Carrier for a machine's control gear, upright in a cabinet.

- Datum: floor plate's top, and the carrier's middle seen from the front.
- Behind it: a beam's front face with M5 threads at x ±190, height 587. The floor has M5 threads at x ±190, 19 behind that face.
- Room: 607 high; 245 to the left, 285 to the right.
- Three 35 mm device rails at heights 121, 304 and 471, and four wire ducts at 34, 208, 400 and 542. Each has two M4 screws 364 apart, centred on x = -1.
- One upright duct at x = -212, with M4 screws at heights 35 and 399.
- Cable bundles are tied at x = 220, heights 34, 533 and 553.
- M5 earth screws at (220, 208) and (-212, 471). All rails must be earthed.
- Gear and wires weigh about 8 kg; the screws of rails and ducts are driven from the front.
- 30 a year.

Rails and ducts are fitted from the front and nobody can hold a nut behind the plate, so the plate itself carries the threads. At 3 mm, an M4 thread has 3 / 0.7 = 4 turns, enough for gear of 8 kg in all.

Galvanised sheet stays bare. The rails then touch metal and are earthed through the plate; paint would have to be scraped off at every screw.

The blank is laser-cut, 470 wide, with all holes in one program, then folded once. It stands 601 high, which leaves 6 under the cabinet's top. The fold makes a foot that reaches 34 back and takes the two floor screws. With the two screws at the beam, the plate is held at both ends and can't tip.

Sixteen M4 threads hold rails and ducts, and two M5 threads the earth leads. For the cable ties, pairs of slots leave a bridge in the sheet, so no separate tie mounts are needed. The upper corners are rounded to 5.

The model, in FreeCAD:

```python
"""Mounting plate, drawn lying on its front face: x runs to the left as seen from the front, y up from the floor plate's top, z to the back.

The constants are places in the machine, where the floor plate's top lies at FLOOR_Z and the carrier's middle at BOARD_X.
"""

import FreeCAD as App
import Part
from FreeCAD import Vector
import math

BACK = Vector(0, 1, 0)
SIDES = (-1, 1)
CLEAR = {3: 3.4, 4: 4.5, 5: 5.5, 6: 6.6, 8: 9}
FRAME_Z0, FRAME_Z1 = 85, 735
TUBE = 40
RAIL_ZS = (FRAME_Z0 + TUBE / 2, FRAME_Z1 - TUBE / 2)
FLOOR_T = 3
FLOOR_Z = FRAME_Z0 + TUBE + FLOOR_T
CY = 110
LEG_Y = 138
BOARD_X, BOARD_W, BOARD_T, BOARD_HOLES = -165, 470, 3, 380
BOARD_Y = CY - LEG_Y - TUBE / 2 - BOARD_T  # its front face
DIN_ZS, DUCT_ZS, ROW_X, ROW_L, ROW_HOLES = (599, 432, 249), (670, 528, 336, 162), -166, 380, 364
DUCT_W = 40
RISER_X, RISER_Z = ROW_X - (ROW_L + DUCT_W) / 2 - 1, (DUCT_ZS[1] + DUCT_ZS[3]) / 2
BOARD_TIE_X = 55
BOARD_TIE_ZS = (DUCT_ZS[0] + 11, DUCT_ZS[0] - 9, DUCT_ZS[3])
BOARD_EARTHS = [(BOARD_TIE_X, DUCT_ZS[2]), (RISER_X, DIN_ZS[0])]


def block(x0, x1, y0, y1, z0, z1):
    return Part.makeBox(x1 - x0, y1 - y0, z1 - z0, Vector(x0, y0, z0))


def holes(d, z0, z1, points):
    return [Part.makeCylinder(d / 2, z1 - z0, Vector(x, y, z0)) for x, y in points]


def slab(w, h, r, z0, z1, x, y):
    s = block(x - w / 2, x + w / 2, y - h / 2, y + h / 2, z0, z1)
    upright = [e for e in s.Edges if abs(e.CenterOfMass.z - (z0 + z1) / 2) < 0.01]
    return s.makeFillet(r, upright)


def fold(start, length, t, leg):
    """A flange bent up, with an inside radius of t, from the edge at start of a sheet that lies on z = 0."""
    x, y = start
    c = math.sqrt(0.5)

    def p(dy, z):
        return Vector(x - length / 2, y + dy, z)

    profile = Part.Wire([
        Part.Arc(p(0, 0), p(-2 * t * c, 2 * t * (1 - c)), p(-2 * t, 2 * t)).toShape(),
        Part.makeLine(p(-2 * t, 2 * t), p(-2 * t, 2 * t + leg)),
        Part.makeLine(p(-2 * t, 2 * t + leg), p(-t, 2 * t + leg)),
        Part.makeLine(p(-t, 2 * t + leg), p(-t, 2 * t)),
        Part.Arc(p(-t, 2 * t), p(-t * c, 2 * t - t * c), p(0, t)).toShape(),
        Part.makeLine(p(0, t), p(0, 0)),
    ])
    return Part.Face(profile).extrude(Vector(length, 0, 0))


def tie_bridge(x, y, t):
    """Two slots that leave a bridge in a sheet for a cable tie."""
    return [slab(7, 3, 1, 0, t, x, y + 5 * s) for s in SIDES]


BOARD_FEET = [(BOARD_X + s * BOARD_HOLES / 2, BOARD_Y + 22) for s in SIDES]
BOARD_SCREWS = [(ROW_X + s * ROW_HOLES / 2, z) for z in DIN_ZS + DUCT_ZS for s in SIDES] + [(RISER_X, RISER_Z + s * ROW_HOLES / 2) for s in SIDES]

t = BOARD_T
top = FRAME_Z1 - 6 - FLOOR_Z

# seen from behind
plate = block(-BOARD_W / 2, BOARD_W / 2, 2 * t, top, 0, t)
corners = [e for e in plate.Edges if abs(e.CenterOfMass.z - t / 2) < 0.01 and abs(e.CenterOfMass.y - top) < 0.01]
plate = plate.makeFillet(5, corners)
plate = plate.fuse(fold((0, 2 * t), BOARD_W, t, 28)).removeSplitter()

cuts = holes(4, 0, t, [(BOARD_X - x, z - FLOOR_Z) for x, z in BOARD_SCREWS])
cuts += holes(5, 0, t, [(BOARD_X - x, z - FLOOR_Z) for x, z in BOARD_EARTHS])
cuts += holes(CLEAR[5], 0, t, [(s * BOARD_HOLES / 2, RAIL_ZS[1] - FLOOR_Z) for s in SIDES])
for z in BOARD_TIE_ZS:
    cuts += tie_bridge(BOARD_X - BOARD_TIE_X, z - FLOOR_Z, t)
for x, y in BOARD_FEET:
    cuts.append(Part.makeCylinder(CLEAR[5] / 2, t, Vector(BOARD_X - x, 0, y - BOARD_Y), BACK))

result = plate.cut(cuts).removeSplitter()
Part.show(result)
```
